The top of a robot's head closes with a cap that also does a job: the head's skin hangs on it. One a year.

The cap sits on a level aluminium plate, 44 mm square, at the top of the neck's post. Its upper face is z = 0. An M8 stud stands in its middle and sticks out 27 mm, for a washer and lock nut.

Round it is the skin's oval opening, with upright walls: x ±59, y from -66 to 72. Three 3.5 × 13 mm tapping screws come in level through the skin at z = -9, from x = ±59 at y = 3 and from the back at x = 0. Each has 4 mm of skin under its head. The skin weighs under 25 N, and mustn't twist on the post when the head turns. The skin's rim stands up to 6 mm above the plate.

Weight goes from the skin through three screws into the cap, and from there to the plate under one nut. A shallow printed tub in PETG suits that. I print it on its top, so that the flat face lies on the bed and all the inner features grow upward.

The top is 4 mm thick and rests on the plate; the side is 3.7 mm thick and hangs 32 mm below the plate's face. All round, 0.3 mm of play lets the cap drop into the opening.

One nut wouldn't stop it turning, so a square frame under the top, 44.6 mm inside and 4 mm deep, fits over the plate.

The side wall alone is too thin for the screws. Behind each stands an 11 mm square block with a 2.8 mm pilot hole. Of each 13 mm screw, 4 mm is in the skin, and nearly 9 mm bites into plastic. The stud passes an 8.8 mm hole.

CAD program (FreeCAD, mm):

```python
"""Crown. The plate's upper face, z = 0 in the brief, lies at z = 174 here."""

import math
import FreeCAD as App
import Part
from FreeCAD import Vector

CROWN_ROW = (-59, 59, -66, 72, 2.2)
X, Y, Z = Vector(1, 0, 0), Vector(0, 1, 0), Vector(0, 0, 1)


def rim(row, turn):
    """The point of a row's outline that lies so many radians round from its back."""
    z, x0, x1, y0, y1, n = row
    u, v = math.sin(turn), math.cos(turn)
    r = (abs(u) ** n + abs(v) ** n) ** (-1 / n)
    return Vector((x0 + x1 + (x1 - x0) * r * u) / 2, (y0 + y1 + (y1 - y0) * r * v) / 2, z)


def body(first, last, wall, around=20):
    """A smooth solid along z from first to last, its outline set in by the wall."""
    x0, x1, y0, y1, n = CROWN_ROW
    row = (first, x0 + wall, x1 - wall, y0 + wall, y1 - wall, n)
    ring = [rim(row, 2 * math.pi * i / around) for i in range(around)]
    curve = Part.BSplineCurve()
    curve.interpolate(Points=ring, PeriodicFlag=True, Parameters=[float(i) for i in range(around + 1)])
    return Part.Face(Part.Wire([curve.toShape()])).extrude(Z * (last - first))


CROWN_FROM, CROWN_TOP, CROWN_T, CROWN_GAP = 142, 178, 4, 0.3
CROWN_SCREWS = [(Vector(x, y, 165), to) for x, y, to in ((CROWN_ROW[1], 3, X), (CROWN_ROW[0], 3, X * -1), (0, CROWN_ROW[3], Y))]
HEAD_PLATE = 44
CROWN_STUD = 8


def square(side, height, z):
    """A square block centred on the z axis, standing on z."""
    return Part.makeBox(side, side, height, Vector(-side / 2, -side / 2, z))


def make_crown():
    crown = body(CROWN_FROM, CROWN_TOP, CROWN_GAP)
    crown = crown.cut(body(CROWN_FROM - 0.5, CROWN_TOP - CROWN_T, CROWN_T))

    low = CROWN_TOP - CROWN_T - 4
    key = square(HEAD_PLATE + 8, 4, low).cut(square(HEAD_PLATE + 0.6, 4, low))  # keys it to the head plate
    bosses = [Part.makeBox(11, 11, 18, at - to * 7.5 + Z * 2 - Vector(5.5, 5.5, 9)) for at, to in CROWN_SCREWS]
    crown = crown.multiFuse([key] + bosses).removeSplitter()

    crown = crown.cut(Part.makeCylinder(CROWN_STUD / 2 + 0.4, 12, Vector(0, 0, CROWN_TOP - 6)))
    for at, to in CROWN_SCREWS:
        crown = crown.cut(Part.makeCylinder(1.4, 30, at - to * 15, to))
    return crown.removeSplitter()


result = make_crown()
Part.show(result)
```
